Two clear upright plates hold a helmet between their tips, and something has to keep them parallel. It should be as hard to see as they are.

The plates are 8 thick, and their inner faces are 122 apart. Measured from the helmet's centre, each has two 3.4 holes at 90 below, one 150 and one 205 to the rear. At that height the plates reach from 127 to 227 behind the centre. The helmet is open for the neck there; the opening's rim reaches 125 behind the centre, at 46 below it.

The helmet weighs about 1 kg, and two hoses tug at it as the wearer sways. Indoors, wiped with mild soap. We build a single machine a year, with one of these.

It has to be clear and to hold screws in its edges. Polycarbonate does both, and is less apt to crack round a tapping screw than acrylic. A router cuts it from the same 8 mm sheet as the side plates.

I lay it flat as a broad plate, 122 x 85. Its width lets each end take two screws, 55 apart, so it keeps the side plates from turning as well as from spreading. It runs from 135 to 220 behind the helmet's centre, which leaves 8 mm of side plate showing at the front and 7 at the rear.

The pilot holes in its ends are 2.3 across and 13 deep, for 2.9 mm tapping screws. A 19 mm screw through the side plate reaches 11 mm in, and 2.85 mm of wall stays above and below each hole.

The part in FreeCAD (millimetres):

```python
"""Head cross piece. y runs to the rear from the helmet's centre; z = 0 is the underside, 94 below that centre."""

import FreeCAD as App
import Part
from FreeCAD import Vector

X = Vector(1, 0, 0)
PILOT = {2.9: 2.3, 4.2: 3.3}
HEAD_T = 8
HEAD_GAP = 122
HEAD_CROSS_Y = (135, 220)
HEAD_CROSS_SCREWS = (150, 205)
HEAD_PILOT = 13

part = Part.makeBox(HEAD_GAP, HEAD_CROSS_Y[1] - HEAD_CROSS_Y[0], HEAD_T, Vector(-HEAD_GAP / 2, HEAD_CROSS_Y[0], 0))
part = part.makeFillet(2, [e for e in part.Edges if e.BoundBox.ZLength > HEAD_T / 2])

pilots = [
    Part.makeCylinder(PILOT[2.9] / 2, HEAD_PILOT, Vector(s * HEAD_GAP / 2, y, HEAD_T / 2), X * -s)
    for s in (1, -1)
    for y in HEAD_CROSS_SCREWS
]

result = part.cut(pilots)
Part.show(result)
```
